Inside a combat robot, a linear actuator lies between two upright members and works the jaws; this is the right-hand one, its inner face 24 mm from the middle. It must carry the actuator's pull, 375 N as its half, and the blows on the nose, between the jaw post and the floor. In mm from the axle's middle (x aft, z up), the actuator's M6 bolt is at (158, −4). A cross pin, with a 15 mm washer under its nut, travels from x −47 to 3 at z −4 and is fitted from the side. A rod guide bolts on at (−65, 16), M5.

The floor's top is at z −32, with 4 mm fixings 37 from the middle at x −45, 25, 90 and 155. The front wall leans 6° forward from (−110, −34) and is 2 thick; the post's M6 bolts pass through it 23 and 93 up its slope, also 37 from the middle. Its lower and upper edges are folded aft and must be cleared: the lower lies on the floor back to x −88, the upper at z 77 to 79 back to x −99. The lid's underside, at z 80, needs a prop. One a year.

The load runs lengthwise, from the actuator's bolt to the post, so a flat web on edge suits it. It is 2 mm 5052, laser-cut and folded, with one flange along the foot for four rivets and one at the front for the post's bolts. The front fold follows the wall's 6 degree lean, so the flange lies flat behind it.

At the actuator's bolt the sheet sees 375 / (6 x 2) = 31 MPa in bearing. A slot 22 mm wide lets the cross pin's washer and nut be fitted from the side, and leaves room beside them over the full 50 mm of travel.

Five windows with 12 mm corners lighten the web. Through the weakest part about 30 mm of height is left, 60 mm² in all, which the pull loads to 6 MPa; the rest is reserve for blows.

The top runs level at z 79.5, half a millimetre under the lid. It props the lid when something lands on it, without lifting it off its posts.

The model, in FreeCAD:

```python
"""Right spine."""

import FreeCAD as App
import Part
from FreeCAD import Vector

DOWN = Vector(0, 0, -1)
AHEAD = Vector(-1, 0, 0)
RIGHT = Vector(0, 1, 0)
CLEAR = {3: 3.4, 4: 4.5, 5: 5.5, 6: 6.6, 8: 9}
RIVET_HOLE = 4.1
SHEET = 2
BEND = 2 * SHEET  # outside radius
FLANGE = 22
FLANGE_HOLE = 13  # from the outside of the bend
FLOOR_Z = -34
LID_Z = 80
DECK_Z = FLOOR_Z + SHEET
FRONT_X = -110
LEAN = 6  # of the front wall and the post
SPINE_Y, SPINE_END, SPINE_TOP, SPINE_CREST = 24, 169, LID_Z - 0.5, (-94, 122)
SPINE_WINDOWS = ((-56, 48, 70, 44), (19, 44, 64, 52), (91, 44, 64, 52), (62, -3, 60, 26), (119, -3, 38, 26))  # x, z, length, height
SPINE_WINDOW_R = 12
POST_FLANGE_Z, POST_FLANGE_Y = (10, 106), 47
POST_BOLT_Y, POST_BOLT_Z = 37, (23, 93)
RAM_Z = -4
STROKE = 50
CROSSHEAD_X = -215
BARREL_L = 32
SPRING_SEAT = 20
SPRING_L = 122
GUIDE_BOLT_Z = 20
REAR_GUIDE_X = -65
ACT_RET = 155
ACT_ROD = 20
ROD_X = CROSSHEAD_X + BARREL_L / 2
ROD_PIN_AT = SPRING_SEAT + SPRING_L + ACT_ROD / 2
ROD_PIN_X = ROD_X + ROD_PIN_AT
ACT_X = ROD_PIN_X + ACT_RET + STROKE

POST = App.Placement(Vector(FRONT_X, 0, FLOOR_Z), App.Rotation(Vector(0, 1, 0), -LEAN))


def post_point(x, z):
    return POST.multVec(Vector(x, SPINE_Y, z))


SPINE_RIVETS = [Vector(x, SPINE_Y + FLANGE_HOLE, FLOOR_Z) for x in (-45, 25, 90, 155)]
POST_BOLTS = [POST.multVec(Vector(-SHEET, POST_BOLT_Y, z)) for z in POST_BOLT_Z]
REAR_GUIDE_BOLT = Vector(REAR_GUIDE_X, SPINE_Y + SHEET, RAM_Z + GUIDE_BOLT_Z)


def pierce(points, direction, d, depth=3 * SHEET):
    """Holes through the sheet under each fastener."""
    return [Part.makeCylinder(d / 2, depth + 0.5, p - direction * depth, direction) for p in points]


def flange(start, end, outward, length=FLANGE - BEND, t=SHEET):
    """A bend of inside radius t on the edge start-end of the web, with a plain flange on it."""
    def point(across, out):
        return start + RIGHT * across + outward * out

    c = 0.5 ** 0.5
    section = Part.Wire([
        Part.Arc(point(0, 0), point(2 * t * (1 - c), 2 * t * c), point(2 * t, 2 * t)).toShape(),
        Part.LineSegment(point(2 * t, 2 * t), point(2 * t + length, 2 * t)).toShape(),
        Part.LineSegment(point(2 * t + length, 2 * t), point(2 * t + length, t)).toShape(),
        Part.LineSegment(point(2 * t + length, t), point(2 * t, t)).toShape(),
        Part.Arc(point(2 * t, t), point(2 * t - t * c, t * c), point(t, 0)).toShape(),
        Part.LineSegment(point(t, 0), point(0, 0)).toShape(),
    ])
    return Part.Face(section).extrude(end - start)


def window(x, z, length, height):
    box = Part.makeBox(length, SHEET, height, Vector(x - length / 2, SPINE_Y, z - height / 2))
    corners = [e for e in box.Edges if abs(e.Length - SHEET) < 1e-6]
    return box.makeFillet(SPINE_WINDOW_R, corners)


def slot(x, z, length, height):
    """A slot through the web, length between the centres of its ends."""
    a, b, r = x - length / 2, x + length / 2, height / 2
    wire = Part.Wire([
        Part.LineSegment(Vector(a, SPINE_Y, z - r), Vector(b, SPINE_Y, z - r)).toShape(),
        Part.Arc(Vector(b, SPINE_Y, z - r), Vector(b + r, SPINE_Y, z), Vector(b, SPINE_Y, z + r)).toShape(),
        Part.LineSegment(Vector(b, SPINE_Y, z + r), Vector(a, SPINE_Y, z + r)).toShape(),
        Part.Arc(Vector(a, SPINE_Y, z + r), Vector(a - r, SPINE_Y, z), Vector(a, SPINE_Y, z - r)).toShape(),
    ])
    return Part.Face(wire).extrude(RIGHT * SHEET)


def make_right_spine():
    """Takes the actuator's pull and the ram's blows from the post's bolts to the floor, and props the middle of the lid"""
    low = DECK_Z + BEND
    front_low, front_high = (post_point(SHEET + BEND, z) for z in POST_FLANGE_Z)
    foot_x = FRONT_X + FLANGE + 2

    outline = [(front_low.x, front_low.z), (front_low.x + 3, low), (SPINE_END, low), (SPINE_END, RAM_Z + 12),
               (SPINE_CREST[1], SPINE_TOP), (SPINE_CREST[0], SPINE_TOP),
               (SPINE_CREST[0] - 6, front_high.z), (front_high.x, front_high.z)]
    points = [Vector(x, SPINE_Y, z) for x, z in outline]
    web = Part.Face(Part.makePolygon(points + points[:1])).extrude(RIGHT * SHEET)
    corners = [e for e in web.Edges
               if abs(e.Length - SHEET) < 1e-6
               and SPINE_CREST[0] - 1 < e.CenterOfMass.x < SPINE_END + 1
               and RAM_Z < e.CenterOfMass.z < LID_Z]
    web = web.makeFillet(8, corners)

    openings = [window(*w) for w in SPINE_WINDOWS]
    openings.append(slot(ROD_PIN_X + STROKE / 2, RAM_Z, STROKE, 22))
    openings += pierce([Vector(ACT_X, SPINE_Y + SHEET, RAM_Z)], RIGHT, CLEAR[6])
    web = web.cut(openings)

    floor_flange = flange(Vector(foot_x, SPINE_Y, low), Vector(SPINE_END, SPINE_Y, low), DOWN)
    post_ahead = POST.Rotation.multVec(AHEAD)
    post_flange = flange(front_low, front_high, post_ahead, POST_FLANGE_Y - SPINE_Y - BEND)
    spine = web.fuse([floor_flange, post_flange]).removeSplitter()

    holes = pierce(SPINE_RIVETS, DOWN, RIVET_HOLE)
    holes += pierce([REAR_GUIDE_BOLT], RIGHT, CLEAR[5])
    holes += pierce(POST_BOLTS, post_ahead, CLEAR[6], 4 * SHEET)
    return spine.cut(holes)


result = make_right_spine()
Part.show(result)
```
